- Two of these hold a toothed rack at a fixed distance from the side wall of a toy's frame.
- Datum: the wall's outer face; depth is measured outward from it, length forward from the holder's rear end.
- Wall: 3 mm thick, with an opening for the holder from 9.9 to 24.1 mm along the length.
- Rack: a 3 mm plate parallel to the wall, its inner face at 10 mm depth. It is notched from its rear edge to 14 mm along the holder's length.
- A propeller turns outside, its inner face at 26 mm depth.
- If a finger jams the rack, it is pushed along its teeth, square to the holder's plane, with 25 N shared by the two holders.
- Glued by a child, used indoors.
- 40,000 a year.

Each holder sees 12.5 N at the rack's mid-thickness, 11.5 mm out from the wall, and that force bends the holder flatwise. This sets the width of the root.

I use routed 3 mm plywood with a 14 mm tenon through the wall. The corner reliefs take it to 13.4 mm. The bending moment is 12.5 x 11.5 = 144 N mm, and the stress 144 / (13.4 x 9 / 6) = 7 MPa. Plywood bears that easily where its face grain runs out from the wall. With the grain across, only the core bends, about 1 mm thick: 144 / (13.4 x 1 / 6) = 64 MPa, which is near what a light wood breaks at. So the holders must be cut with their face grain running out from the wall. Shoulders on both sides of the tenon stop against the wall and set the depth.

The rack drops into a slot that starts 14 mm along the holder, where the rack's own notch ends, so the two are halved together. Outside the slot a finger about 5 mm thick runs on to 26 mm and keeps the rack from leaning outward. It ends 18 mm from the wall, which leaves 8 mm to the propeller.

The slot is 3.2 mm wide for glue. The inner web runs on to 37 mm behind the rack.

CAD program (CadQuery, mm):

```python
"""Rack holder. x runs forward from its rear end; the wall's outer face is at y = -39, and depth runs toward -y."""

import cadquery as cq

PLY = 3
SLOT_PLAY = 0.1  # on each side of a plate in a glued slot
CORNER = 0.8  # inside corners and slot reliefs are routed, not die-cut
RELIEF_INSET = 0.5
OPEN = 30  # how far an open slot is drawn past the edge
FRAME_Y = 39
FRAME_IN = FRAME_Y - PLY
RACK_Y = -52
RACK_HOLDER_LENGTH, RACK_HOLDER_FINGER, RACK_HOLDER_Y = 37, 26, -57
RACK_HOLDER_LAP, RACK_HOLDER_TENON = 14, (10, 24)


def rounded(corners):
    """A plate whose corners are (x, y, radius)."""
    body = cq.Workplane("XY").polyline([(x, y) for x, y, r in corners]).close().extrude(PLY)
    for x, y, r in corners:
        if r:
            body = body.edges(cq.selectors.NearestToPointSelector((x, y, PLY / 2))).fillet(r)
    return body


def slot(x0, x1, y0, y1):
    """A slot or mortise, its corners relieved so that a square edge seats in it."""
    wide, high = abs(x1 - x0), abs(y1 - y0)
    origin = ((x0 + x1) / 2, (y0 + y1) / 2, 0)
    reliefs = (
        cq.Workplane("XY", origin=origin)
        .rarray(wide - 2 * RELIEF_INSET, high - 2 * RELIEF_INSET, 2, 2)
        .circle(CORNER)
        .extrude(PLY)
    )
    return cq.Workplane("XY", origin=origin).rect(wide, high).extrude(PLY).union(reliefs)


def ply_slot(x0, x1, y, play=SLOT_PLAY):
    """The slot for a plate that lies from y to y + PLY."""
    return slot(x0, x1, y - play, y + PLY + play)


inner = RACK_Y + PLY
shape = rounded([
    (0, -FRAME_IN, 0),
    (0, RACK_HOLDER_Y, 5),
    (RACK_HOLDER_FINGER, RACK_HOLDER_Y, 2),
    (RACK_HOLDER_FINGER, inner + 1, CORNER),
    (RACK_HOLDER_LENGTH, inner + 3, 2),
    (RACK_HOLDER_LENGTH, -FRAME_IN, 0),
])

result = (
    shape
    .cut(slot(-OPEN, RACK_HOLDER_TENON[0], -FRAME_Y, 0))
    .cut(slot(RACK_HOLDER_TENON[1], RACK_HOLDER_LENGTH + OPEN, -FRAME_Y, 0))
    .cut(ply_slot(RACK_HOLDER_LAP, RACK_HOLDER_LENGTH + OPEN, RACK_Y))
)
```
